A robot's lifting carrier bears a toothed turntable ring and its pinion. Fingers and dirt must be kept out from the side. The guard is split left and right; this is one half.

- Seen from above, the carrier's edge is a disc of 308 mm radius, joined by tangents to a 62 mm radius about the pinion, 330 mm ahead.
- M4 threads in that edge, at height zero: on the disc at -25°, 25° and 75° from the sideways axis, and on the tangent 79 mm from the middle and 343 ahead. The edge reaches from -18 to +7.
- The pinion's shaft ends at +40 and is covered by a sheet lid fixed to the guard. The load plate turns above, at +46.
- The carrier rises through an opening 8 mm larger all round. With the lift up, the opening's rim is at -19, and no gap may show.

Quantity: 400 halves a year, for both sides.

Height is settled at both ends. The upper edge at +41.5 clears the pinion's shaft and leaves room for a thin lid under the load plate. The lower edge at -41.5 still hangs 22 mm below the opening's rim when the lift is up.

Because these are equal and the screws lie on the middle line, the half is the same upside down. One part serves left and right.

It is a strip of 5052 aluminium, 1.5 mm thick and 83 high, laser-cut with its four 4.5 mm holes. It is then rolled to the disc, the straight and the small radius. This alloy bends and welds well, and the sheet with its button-head screws stays inside the 8 mm gap. Each half ends 0.5 mm short of the middle, which leaves a 1 mm seam for tolerance. The lid is welded on, and all is powder-coated.

CAD program (FreeCAD, mm):

```python
"""Guard half."""

import math
import FreeCAD as App
import Part
from FreeCAD import Vector

CARRIER_R = 308
LUG_R = 62
TURN_MODULE = 3
RING_TEETH = 200
TURN_TEETH = 20
TURN_Y = -TURN_MODULE * (RING_TEETH + TURN_TEETH) / 2
LUG_ANGLE = math.degrees(math.acos((CARRIER_R - LUG_R) / -TURN_Y))
GUARD_T = 1.5
GUARD_H = 83
GUARD_SEAM = 0.5
GUARD_ANGLES, GUARD_LUG_SCREW = (-25, 25, 75), 50  # screws round the disc, and on the straight from the lug
CLEAR = {3: 3.4, 4: 4.5, 5: 5.5, 6: 6.6, 8: 9, 10: 11, 12: 13.5}


def polar(r, angle):
    return Vector(r * math.cos(math.radians(angle)), r * math.sin(math.radians(angle)), 0)


def guard_outline(grow=0):
    """The carrier from above: a disc, drawn out to the front round the turntable's pinion."""
    big, small = CARRIER_R + grow, LUG_R + grow
    a = polar(big, LUG_ANGLE - 90)
    b = polar(small, LUG_ANGLE - 90) + Vector(0, TURN_Y, 0)
    a_left, b_left = Vector(-a.x, a.y, 0), Vector(-b.x, b.y, 0)
    edges = [
        Part.Arc(a, Vector(0, big, 0), a_left).toShape(),
        Part.LineSegment(a_left, b_left).toShape(),
        Part.Arc(b_left, Vector(0, TURN_Y - small, 0), b).toShape(),
        Part.LineSegment(b, a).toShape(),
    ]
    return Part.Face(Part.Wire(edges))


def guard_screws():
    """Points on the carrier's edge and their outward directions, for the guard's half on +x."""
    way = polar(1, LUG_ANGLE - 90)
    along = Vector(-way.y, way.x, 0)
    lug_spot = Vector(0, TURN_Y, 0) + way * LUG_R + along * GUARD_LUG_SCREW
    return [(polar(CARRIER_R, a), polar(1, a)) for a in GUARD_ANGLES] + [(lug_spot, way)]


outer = guard_outline(GUARD_T).extrude(Vector(0, 0, GUARD_H))
inner = guard_outline().extrude(Vector(0, 0, GUARD_H))
guard = outer.cut(inner)
guard.translate(Vector(0, 0, -GUARD_H / 2))

half = Part.makeBox(2 * CARRIER_R, 4 * CARRIER_R, 2 * GUARD_H, Vector(GUARD_SEAM, -2 * CARRIER_R, -GUARD_H))
guard = guard.common(half)

for at, way in guard_screws():
    guard = guard.cut(Part.makeCylinder(CLEAR[4] / 2, 6 * GUARD_T, at - way * (3 * GUARD_T), way))

result = guard
Part.show(result)
```
